A pilot's video camera hangs between two upright side plates at the nose of a small racing aircraft. Design the side plate; the same part serves left and right.

Datum: upper face of the lower deck, x forward from the body's centre.
- The decks are 30 mm apart, the lower 3 mm and the upper 2 mm thick. Both have slots 4.05 by 2.1 mm at x 38.5 and 59.5.
- Pillars 5 mm across stand between the decks at x 27.5 and 71, in line with the plate.
- The camera's M2 pivot screw is at x 54.5, 14 mm up. A 7 mm spacer bears on the inner face and a 5 mm washer on the outer.
- The camera weighs 7 g and feels up to 55 m/s², with motor vibration. The plate must not rattle.
- 6,000 a year.

The force is tiny, 0.007 x 55 = 0.4 N, so rattle decides the design. The plate is 30.08 mm tall between its shoulders, 0.08 mm more than the gap, and the decks pinch it when they are screwed down. Four tabs, 4 mm long, locate it in the slots with 0.05 mm of play. They are 1.8 mm high and stay below the faces of both decks.

I rout it from 2 mm phenolic laminate, which suits the 2.1 mm slots. A round cutter leaves a fillet at the foot of each tab, and that would hold the shoulder off the deck, so reliefs of 0.8 mm radius are cut there. The plate runs from x 31.5 to 67.5 and clears both pillars by at least 1 mm. All four edges are hollowed between the shoulders to save mass. The pivot hole is 2.2 mm; a second such hole lies 8 mm behind it, with three slots around.

The part in build123d (millimetres):

```python
"""Camera plate. Drawn flat: x as in the frame, y up from the bottom plate."""

from math import atan2, copysign, cos, tan
from build123d import *

FOOT_T = 10
BRACE_T = 2
ARM_T = 4
BASE_T = 3
STANDOFF_L = 30
Z_BRACE = FOOT_T
Z_ARM = Z_BRACE + BRACE_T
Z_BASE = Z_ARM + ARM_T
Z_DECK = Z_BASE + BASE_T
M2_HOLE = 2.2
SLOT_W = 2.2
RELIEF_R = 0.8
CAM_PLATE_T = 2
CAM_X = 54.5
CAM_Z = 33
TAB_X, TAB_L, TAB_H = (38.5, 59.5), 4, 1.8
PINCH = 0.08  # the camera plates are this much taller than the standoffs, so that the decks clamp them


class Outline(BaseSketchObject):
    """A polygon of corners (x, y) or (x, y, radius), grown outward by `grow`."""

    def __init__(self, corners, grow=0, mode=Mode.ADD):
        points = [Vector(c[0], c[1]) for c in corners]
        sense = copysign(1, sum(a.cross(b).Z for a, b in zip(points, points[1:] + points[:1])))
        turns = []
        for before, point, after, corner in zip(points[-1:] + points, points, points[1:] + points[:1], corners):
            way_in, way_out = (point - before).normalized(), (after - point).normalized()
            turn = atan2(way_in.cross(way_out).Z, way_in.dot(way_out))
            left = (way_in + way_out).normalized().rotate(Axis.Z, 90)
            point -= left * (sense * grow / cos(turn / 2))
            radius = max(corner[2] + grow * sense * copysign(1, turn), 0.4) if len(corner) > 2 else 0
            reach = radius * abs(tan(turn / 2))
            turns.append((point - way_in * reach, point + left * copysign(radius / cos(turn / 2) - radius, turn), point + way_out * reach))
        with BuildLine(mode=Mode.PRIVATE) as line:
            for (start, middle, end), (following, _, _) in zip(turns, turns[1:] + turns[:1]):
                if (end - start).length > 1e-6:
                    ThreePointArc(start, middle, end)
                if (following - end).length > 1e-6:
                    Line(end, following)
        face = Face(line.wire())
        super().__init__(face if face.normal_at().Z > 0 else -face, mode=mode)


high, rear, front, middle, pivot = STANDOFF_L + PINCH, 31.5, 67.5, sum(TAB_X) / 2, CAM_Z - Z_DECK + PINCH / 2
with BuildPart() as plate:
    with BuildSketch():
        Outline([(rear, 0, 0.5), (middle - 7, 0, 2), (middle, 5.5, 7), (middle + 7, 0, 2), (front, 0, 0.5), (front, 3.5, 1), (front - 6.5, pivot, 17),
                 (front, high - 4.5, 1), (front, high, 0.5), (middle + 6.5, high, 1), (middle + 5.5, high - 8, 5), (middle - 5.5, high - 8, 5),
                 (middle - 6.5, high, 1), (rear, high, 0.5), (rear, high - 3.5, 1), (rear + 4.6, pivot, 25), (rear, 3.5, 1)])
        with Locations(*[(x, y) for x in TAB_X for y in (0, high)]):
            RectangleRounded(TAB_L, 2 * TAB_H, 0.5)
            with GridLocations(TAB_L + 2 * RELIEF_R, 0, 2, 1):  # reliefs at the tabs' roots
                Circle(RELIEF_R, mode=Mode.SUBTRACT)
        with Locations((CAM_X, pivot), (CAM_X - 8, pivot)):
            Circle(M2_HOLE / 2, mode=Mode.SUBTRACT)
        with Locations((CAM_X - 5.5, pivot - 5), (CAM_X + 2.5, pivot - 5)):
            SlotOverall(6, SLOT_W, rotation=25, mode=Mode.SUBTRACT)
        with BuildLine(mode=Mode.PRIVATE) as arc:
            CenterArc((CAM_X - 8, pivot), 7.5, 130, 100)
        SlotArc(arc.line.edge(), SLOT_W, mode=Mode.SUBTRACT)
    extrude(amount=CAM_PLATE_T)

result = plate.part
```
